One end of a worm barrel needs closing, and the closure must also hold the worm's tapered bearing against a thrust of 253 kN outward. The barrel's end face is the datum: its bore is 90 mm; the bearing cup's back lies 8 mm inside, with a shim of 0.3 to 1 mm in front of it, and the cup's opening there is 64 mm wide; the shaft ends 9 mm inside. Around the bore are eight M10 holes, threaded 17 mm deep, on a 106.4 mm circle at 25 and 45 degrees above and below the horizontal on both sides. The barrel end is a 129 mm circle with flats 97 mm apart, and mounting planes pass 54 mm above and below its axis. An 86 x 2.5 O-ring keeps out rain (IP65); 3,000 a year.

The thrust enters on a ring inside the bore and leaves through screws on a 106.4 mm circle, so the cap works as a plate in bending. It is a C45 forging 26 mm thick, turned on the spigot side and milled round its outline, since a die can't leave upright sides.

A spigot 7.5 mm long presses on the shim and through it on the cup. It is recessed 68 mm wide and 12 mm deep, so it bears only on the cup's ring and stands clear of the shaft. That still leaves 21.5 mm of plate. Its outside is 0.04 mm under the bore and carries the O-ring groove.

Each of the eight screws takes 253 / 8 = 32 kN. They must be of class 10.9, tightened to 65 N m: that clamps with about 40 kN each and keeps the cap seated, where class 8.8 would reach only about 30 kN. Their heads sink 10.5 mm, which leaves 15.5 mm of steel under them and lets 30 mm screws reach 14.5 mm into the threads. The outline follows the barrel's end, so the cap stays inside both mounting planes.

CAD program (FreeCAD, mm):

```python
"""Blind cap."""

import math
import FreeCAD as App
import Part
from FreeCAD import Vector

FIT = 0.04
LEAD_IN = 1
EDGE = 0.5
GROOVES = {1.5: (2, 1.15), 2: (2.7, 1.5), 2.5: (3.3, 2), 3: (3.8, 2.3)}  # an O-ring's cord: width and depth of its groove
CLEARANCE = {4: 4.3, 5: 5.5, 8: 9, 10: 11, 12: 13.5, 16: 17.5}
COUNTERBORE = {4: 8, 5: 9.5, 8: 14, 10: 17}
BOSS_D = 129
BOSS_FLATS = 97
BOSS_CORNER = 10
END_CIRCLE = 106.4  # of the barrel's eight M10 holes
END_ANGLES = [side + way * a for side in (0, 180) for way in (1, -1) for a in (25, 45)]
CUP_OD = 90
END_PLATE_T, END_COUNTERBORE_DEPTH = 26, 10.5
SPIGOT = 7.5
SPIGOT_BORE = 68
CAP_RECESS = 12
END_RING_D, END_RING_CORD, END_GROOVE_Z = 86, 2.5, 1.6
END_GROOVE_W = GROOVES[END_RING_CORD][0]
DOWN = Vector(0, 0, -1)


def polar(r, angle, z=0):
    return Vector(r * math.cos(math.radians(angle)), r * math.sin(math.radians(angle)), z)


def on_circle(d, angles, z=0):
    return [polar(d / 2, a, z) for a in angles]


def end_outline():
    """Outline of the barrel's bosses and of the plates on them."""
    r, flat = BOSS_D / 2, BOSS_FLATS / 2
    # centre of the corner's arc, tangent to the circle and to the flat
    y = flat - BOSS_CORNER
    x = math.sqrt((r - BOSS_CORNER) ** 2 - y ** 2)
    a = math.degrees(math.atan2(y, x))
    middle = (a + 90) / 2
    edges = []
    for side in (0, 180):
        half = [
            Part.Arc(polar(r, -a), Vector(r, 0, 0), polar(r, a)).toShape(),
            Part.Arc(polar(r, a), Vector(x, y, 0) + polar(BOSS_CORNER, middle), Vector(x, flat, 0)).toShape(),
            Part.LineSegment(Vector(x, flat, 0), Vector(-x, flat, 0)).toShape(),
            Part.Arc(Vector(-x, flat, 0), Vector(-x, y, 0) + polar(BOSS_CORNER, 180 - middle), polar(r, 180 - a)).toShape(),
        ]
        edges += [e.rotated(Vector(0, 0, 0), Vector(0, 0, 1), side) for e in half]
    return Part.Face(Part.Wire(edges))


def end_plate():
    """Plate, spigot with its O-ring groove, and eight sunk holes."""
    r, groove = (CUP_OD - FIT) / 2, END_RING_D / 2
    plate = end_outline().extrude(Vector(0, 0, END_PLATE_T))
    plate = plate.makeChamfer(EDGE, [e for e in plate.Edges if e.CenterOfMass.z > END_PLATE_T - 0.001])

    spigot = Part.makeCylinder(r, SPIGOT - LEAD_IN, Vector(0, 0, LEAD_IN - SPIGOT))
    spigot = spigot.fuse(Part.makeCone(r - LEAD_IN, r, LEAD_IN, Vector(0, 0, -SPIGOT)))
    groove_base = Vector(0, 0, -END_GROOVE_Z - END_GROOVE_W)
    ring = Part.makeCylinder(r + 1, END_GROOVE_W, groove_base).cut(Part.makeCylinder(groove, END_GROOVE_W, groove_base))
    plate = plate.fuse(spigot.cut(ring)).removeSplitter()

    holes = []
    for p in on_circle(END_CIRCLE, END_ANGLES, END_PLATE_T):
        holes.append(Part.makeCylinder(CLEARANCE[10] / 2, END_PLATE_T + 1, p, DOWN))
        holes.append(Part.makeCylinder(COUNTERBORE[10] / 2, END_COUNTERBORE_DEPTH, p, DOWN))
    return plate.cut(holes)


cap = end_plate().cut(Part.makeCylinder(SPIGOT_BORE / 2, CAP_RECESS, Vector(0, 0, -SPIGOT)))

result = cap.removeSplitter()
Part.show(result)
```
